- Joins a drone motor's spinning bell to its two bearings and carries the propeller's pull.
- Datum: the bell's outer face, measured downward along the axis.
- Bell: aluminium, 8 mm reamed bore, 0 to 5.5 mm.
- Then a loose spacer to 11 mm, a bearing at 11 to 17 mm and another at 29 to 35 mm, both with 8 mm bores. The lower one must be held from below by an 8 x 0.8 mm shaft circlip.
- A closed cup in the base ends the room at 38.5 mm.
- Above the bell, the propeller hub leaves a recess 10.1 mm across and 1.7 mm deep.
- Pull: 117 N away from the bearings at peak, 6,200 rpm. The propeller is screwed to the bell, so no driving torque passes here.
- Mist reaches it. 18,000 a year.

The load is a plain pull, so I give the shaft a head. The bell pushes up against it, and the circlip hands the force to the lower bearing. The groove is 0.2 mm deep; 117 N over its 4.9 mm² of shoulder is 24 MPa.

The head is 10 mm across and 1.5 mm thick, and fits the hub's recess. Under it a short seat of 8.019 to 8.028 mm (r6) presses into the bell. The rest is 8.00 mm and slides through the bore, so pressing starts only at the end and does not scrape the aluminium. I ask the bell's designer to ream the bore to H7; that leaves 0.004 to 0.028 mm of interference, and at most about 140 MPa of pressure. The 6061-T6 bore yields at about 150, and 0.05 mm of interference would put about 250 on it. A relief groove under the head lets the grinding wheel run out and the head sit flat.

At 37.5 mm under the bell's face, the end clears the cup by 1 mm.

Stainless 420 hardens and stands mist. It is turned with stock, hardened to 50 HRC, then ground where bell and bearings fit.

The part in FreeCAD (millimetres):

```python
"""Motor shaft. The journal slides through the bell; only the seat under the head is pressed in.

z points up, and the bell's outer face, from which the brief measures down, lies at z = 49.
"""

import FreeCAD as App
import Part
from FreeCAD import Vector

BEARING_Z = [14, 32]
SHAFT_D = 8
BELL_CEILING = 43.5
BELL_SEAT = 49
SHAFT_END = 11.5
SHAFT_HEAD = 10
SHAFT_HEAD_H = 1.5
CLIP_GROOVE = 7.6
GROOVE_W = 0.9
PRESS_SEAT_D, PRESS_LEAD_IN = SHAFT_D + 0.0235, 0.3  # the shaft's seat in the bell: the middle of r6, for an H7 bore


def turned(profile):
    """A solid of revolution from (diameter, height) points."""
    points = [Vector(d / 2, 0, z) for d, z in profile]
    outline = Part.makePolygon(points + points[:1])
    return Part.Face(outline).revolve(Vector(0, 0, 0), Vector(0, 0, 1), 360)


def groove(d, z):
    """The points of a groove below z, in a shaft that is d across."""
    return [(d, z - GROOVE_W), (CLIP_GROOVE, z - GROOVE_W), (CLIP_GROOVE, z)]


def motor_shaft_profile():
    return [
        (SHAFT_D - 2 * 0.5, SHAFT_END),
        (SHAFT_D, SHAFT_END + 0.5),
        *groove(SHAFT_D, BEARING_Z[0]),  # circlip groove
        (SHAFT_D, BEARING_Z[0]),
        (SHAFT_D, BELL_CEILING),
        (PRESS_SEAT_D, BELL_CEILING + PRESS_LEAD_IN),
        *groove(PRESS_SEAT_D, BELL_SEAT),  # grinding relief
        (SHAFT_HEAD, BELL_SEAT),
        (SHAFT_HEAD, BELL_SEAT + SHAFT_HEAD_H),
    ]


shaft = turned([(0, SHAFT_END), *motor_shaft_profile(), (0, BELL_SEAT + SHAFT_HEAD_H)])

result = shaft
Part.show(result)
```
